Ten outlets stand in a row in a rack power unit, and each pole needs one conductor along all of them. Measure from the middle of the leftmost outlet.

- Outlets every 32 mm, so the last is at 288 mm.
- In each, one brass contact has a 2.2 mm eye within 2 mm of the outlet's middle. All ten eyes are in line, and are soldered to the conductor.
- The left outlet's body ends at -12.2 mm. Beyond it a crimped splice needs 11 mm of conductor.
- The last outlet's chamber ends at 298.4 mm; the conductor may not leave it.
- Current: 15 A over the full length, below 5 A/mm².
- Three per unit, 60,000 a year.

Closed eyes in line ask for a straight round wire that can be threaded through all ten. Copper of 2 mm diameter has 3.14 mm², so 15 A makes 4.8 A/mm², and it passes the 2.2 mm eyes with 0.1 mm all round for solder.

The length is 24 + 288 + 9 = 321 mm. On the left, 11.8 mm stands out of the body, enough for the splice's 11 mm. On the right the wire ends 9 mm past the last outlet's middle, inside its chamber.

Over that length the resistance is 1.76 mΩ. At 15 A the wire drops 26 mV and gives off 0.4 W at most, so nothing heavier is needed.

It is stock wire, straightened, cut and tinned. The tin helps both the soldering and the crimp. Without bends or holes, the same wire serves for live, neutral and earth.

The part in FreeCAD (millimetres):

```python
"""Rear bus. x = 0 is its left end, 24 mm to the left of the leftmost outlet's middle.

REAR_X gives the outlets' middles from the middle of the unit; only their span counts here.
"""

import FreeCAD as App
import Part
from FreeCAD import Vector

REAR_X = [184 - 32 * i for i in range(10)]
BUS_D = 2
BUS_END, BUS_TAIL = 24, 9  # past the middle of a row's left outlet, and of its right one
row = REAR_X

wire = Part.makeCylinder(
    BUS_D / 2, BUS_END + max(row) - min(row) + BUS_TAIL, Vector(0, 0, 0), Vector(1, 0, 0)
)

result = wire
Part.show(result)
```
